Bottles queue lying down between two rails, 46 apart, and now and then one climbs on its neighbour. This part runs over the middle of the queue and keeps them down.

It hangs under two straps, each 5 thick. An M6 hand knob with a 12 mm stud drops through each strap into your part. The knobs are 220 apart along the belt; take the upstream one as zero. The lane becomes straight at about -110, and the part should cover it from there. Free room ends at 300 downstream.

The straps adjust for height, and we set about 5 mm between bottle and guide. The stud must not come out underneath, where bottles pass. Upward push is a few newtons. It's taken off by hand and wiped. 60 a year.

The knob decides the thickness. A 12 mm stud less the 5 mm strap leaves 7 mm, so an 8 mm bar takes seven turns of M6 thread and the stud still ends 1 mm short of the underside. A 6 mm bar would let it through to the bottles.

I cut it by laser from 304 plate, 380 long and 20 wide. It is wiped and handled, so bare stainless saves a finish. The load is a few newtons, and a bar this thick doesn't bend noticeably.

The two M6 holes lie 118 and 338 from the upstream end. The bar therefore starts just ahead of the straight lane and ends 42 past the second knob, inside the free room. Twenty wide is under half the lane, so it presses only on the tops of the bottles and leaves the queue in view. Both ends are full half-rounds, with no corner for a bottle or a hand. The underside edges must be broken after cutting.

The model, in CadQuery:

```python
"""Top guide. The origin is the middle of its underside; x runs downstream and z up, so the upstream knob is at x = -72."""

import cadquery as cq

POSTS_X = (1268, 1488)
GUIDE_L, GUIDE_W, GUIDE_T = 380, 20, 8

TOP_GUIDE_X = 1340
KNOBS = [(x - TOP_GUIDE_X, 0) for x in POSTS_X]

guide = (
    cq.Workplane("XY")
    .slot2D(GUIDE_L, GUIDE_W)
    .extrude(GUIDE_T)
    .faces(">Z")
    .workplane(origin=(0, 0, 0))
    .pushPoints(KNOBS)
    .hole(6)
)

result = guide
```
